Inside the rear of a motor, a small generator's stator stack must be pressed onto its ledge, whatever its exact height. A wave spring does the pressing; this part backs the spring.

Datum is the plane of three posts at radius 47.5, at 30°, 150° and 270°, each with an M3 thread. The stack ends 2 mm below that plane. The spring fills the gap, 73 to 79.4 across, and pushes with 150 N. The stack's windings rise through the middle, up to 66.4 across. Spacers 5.5 across flats screw into the posts from above and carry a circuit board, so the top of this part sets the board's height.

Leads pass outside 107 across. Dry, about 95 °C. 5,000 a year.

The part is a flat ring cut by laser from 1.52 mm galvanised sheet, which needs no further coating.

Its bore is 72: inside the spring's 73, so the spring is backed over its full width, and 2.8 mm clear of the windings all round. The outside is 104, which leaves 2.8 mm of sheet beyond the three 3.4 mm screw holes and stays inside the leads.

The ring lies solid on the posts, and the spacers clamp it there. The board's height then depends on the sheet's thickness and not on the stack, whose differences the spring takes up.

Each span between posts carries 50 N over about 100 mm. As a beam held at both ends that is 50 × 100 / 12 = 420 Nmm at the posts. There the screw hole leaves 12.6 of the ring's 16 mm, so the stress is about 87 MPa in a section 12.6 × 1.52. Some twist comes on top, because the spring presses inside the posts, but mild sheet has room for it.

The model, in CadQuery:

```python
"""Clamp ring. Sits solid on the posts; a wave spring under it presses the tachogenerator's stack onto its ledge, whatever its height."""

import math

import cadquery as cq

CLEARANCE = {2: 2.4, 2.5: 2.9, 3: 3.4, 4: 4.5, 5: 5.5}
POST_R = 47.5
POST_ANGLES = (30, 150, 270)
CLAMP_D = 104
CLAMP_BORE = 72
CLAMP_T = 1.52


def spots(radius, angles):
    return [
        (radius * math.cos(math.radians(a)), radius * math.sin(math.radians(a)))
        for a in angles
    ]


ring = (
    cq.Workplane("XY")
    .circle(CLAMP_D / 2)
    .circle(CLAMP_BORE / 2)
    .extrude(CLAMP_T)
)
holes = (
    cq.Workplane("XY")
    .pushPoints(spots(POST_R, POST_ANGLES))
    .circle(CLEARANCE[3] / 2)
    .extrude(CLAMP_T)
)

result = ring.cut(holes)
```
